- Slides a small mirror into one beam of a microscope, to send it to a camera.
- Datum: the axis of a 5 mm push rod along x, at the carrier's mid-length; z points up to a flat plate whose underside is at z = 15.
- Mirror: 14 mm across, 1.5 mm thick, cemented. Centre of its face at (0, -20.7, -3.0), facing (0.28, 0.35, -0.89).
- Travel: 22.6 mm toward -x, between two lugs 40.6 mm apart that guide the rod.
- Against rolling: a 2.05 mm keyway, 2 mm deep, in the plate at y = -1.5.
- Detents: two dimples in the plate at y = 1.5, the first at x = 5, for a 3 mm ball and a 2.8 mm spring, 7.6 mm long as fitted.
- Round hubs hang from the plate to z = 10.3, between y = -33 and -8.
- Moved by hand; must not reflect stray light.
- 3,000 a year.

The lugs can serve as end stops if the carrier fills what the travel leaves: 40.6 - 22.6 = 18 mm wide.

It is sawn from 6061 flat bar, which needs no die and machines cleanly, and anodised black against stray light. The block's top runs 0.2 mm under the plate, close enough for pin and ball to reach it. From y = -3.5 forward it steps down to z = 8.5 and passes under the hubs with about 1.8 mm to spare.

The mirror's seat is spot-faced on an angle plate with a 28 mm cutter, twice the mirror's size, which also clears metal from in front of the glass. A reamed 1.98 mm hole grips a 2 mm pin for the keyway. A 3.1 mm hole, 9.9 mm deep, holds spring and ball.

The rod passes through a 5.1 mm bore and is held by an M3 set screw from below, with over 7 mm of thread.

The model, in FreeCAD:

```python
"""Mirror carrier. The origin lies on the plate's underside; the rod's axis, the brief's datum, is here at y = 18, z = -15."""

import FreeCAD as App
import Part
from FreeCAD import Vector

X = Vector(1, 0, 0)
Y = Vector(0, 1, 0)
Z = Vector(0, 0, 1)
BLOCK_H = 100
BLOCK_Z = 138
RING_Z = BLOCK_Z + BLOCK_H
NOSE_FLANGE, NOSE_L, WORKING = 4, 50, 100
LOWER_Z = RING_Z + NOSE_FLANGE
LOWER_H = 34
UPPER_Z = LOWER_Z + LOWER_H
INCLINE = 45
FACE_Z = 65
FACE_V = 38
PORT_Y = 29
CAMERA_Z = 23.5
LEAN, OBJECT_Z = 6, RING_Z - NOSE_L - WORKING
GLASS = 1.517
PRISM_AT = 182
PRISM = 12
PRISM_YAW = 2.4
PRISM_TILT = 1
PRISM_PATH = (1.707 / GLASS + 0.5) * PRISM  # as air, from the inclining prism's foot to the bend
ROD_V, ROD_W, ROD_D, CARRIER_W, BALL_AT, CARRIER_KEY = 18, -15, 5, 18, (5, 19.5), (0, 16.5)


def shift(x, y, z):
    return App.Placement(Vector(x, y, z), App.Rotation())


def turn(axis, angle):
    return App.Placement(Vector(0, 0, 0), App.Rotation(axis, angle))


def drilled(at, d, depth):
    """The room that a drill leaves, downward from a point."""
    shank = Part.makeCylinder(d / 2, depth + 0.5, at - Z * depth)
    tip = Part.makeCone(d / 2, 0, 0.3 * d, at - Z * depth, Vector(0, 0, -1))
    return shank.fuse(tip)


def beam(side):
    """From the object up one leaning beam."""
    return shift(0, 0, OBJECT_Z) * turn(Y, side * LEAN)


def prism_seat(side):
    """Yawed and tilted so that both images leave their prisms level with the eyes, whose axes meet at 8 degrees."""
    return shift(*point(beam(side), 0, 0, PRISM_AT)) * turn(Y, side * PRISM_TILT) * turn(Z, -side * PRISM_YAW)


def inclined(side):
    """From the inclining prism toward the eye: its two mirror faces turn beam and image about their common edge."""
    seat = prism_seat(side)
    skew = seat.inverse() * beam(side) * shift(0, 0, PRISM_AT)
    return seat * shift(0, 0, 1.207 * PRISM) * turn(X, INCLINE) * shift(0, 0, -PRISM_PATH) * skew * shift(0, 0, PRISM_PATH)


UPPER = shift(0, 0, UPPER_Z)
FACE = shift(0, 0, FACE_Z) * turn(X, INCLINE) * shift(0, -FACE_V, 0)  # in the upper housing
PLATE = UPPER * FACE


def point(place, x, y, z):
    return place.multVec(Vector(x, y, z))


def way(place):
    return point(place, 0, 0, 1) - point(place, 0, 0, 0)


CAMERA = Vector(0, PORT_Y, UPPER_Z + CAMERA_Z)
BEAM = inclined(-1)
MIRROR = point(BEAM, 0, 0, (CAMERA - point(BEAM, 0, 0, 0)).z / way(BEAM).z)  # on the left beam, level with the camera prism
MIRROR_PLANE = App.Placement(
    Vector(0, MIRROR.y, MIRROR.z),
    App.Rotation(Z, (CAMERA - MIRROR).normalize() - way(BEAM)),
)
MIRROR_SEAT = PLATE.inverse() * MIRROR_PLANE * shift(0, 0, -1.5)
CARRIER = [(ROD_V - 28, -25.2), (ROD_V + 4, -25.2), (ROD_V + 4, -0.2), (ROD_V - 3.5, -0.2), (ROD_V - 3.5, -6.5), (ROD_V - 28, -6.5)]

outline = Part.makePolygon([Vector(-CARRIER_W / 2, y, z) for y, z in CARRIER + CARRIER[:1]])
body = Part.Face(outline).extrude(X * CARRIER_W)

# rod bore, and the M3 clamping screw that runs into it from below
rod = Part.makeCylinder((ROD_D + 0.1) / 2, 2 * CARRIER_W, Vector(-CARRIER_W, ROD_V, ROD_W), X)
screw = Part.makeCylinder(3 / 2, 9.6, Vector(-5.5, ROD_V, CARRIER[0][1]))

# ball and key holes in the top
ball = drilled(Vector(*BALL_AT, -0.2), 3.1, 9.9)
key = drilled(Vector(*CARRIER_KEY, -0.2), 1.98, 5.5)

# flat seat and room for the mirror
mirror_room = Part.makeCylinder(28 / 2, 16.5)
mirror_room.Placement = MIRROR_SEAT

result = body.cut(rod).cut(screw).cut(ball).cut(key).cut(mirror_room).removeSplitter()
Part.show(result)
```
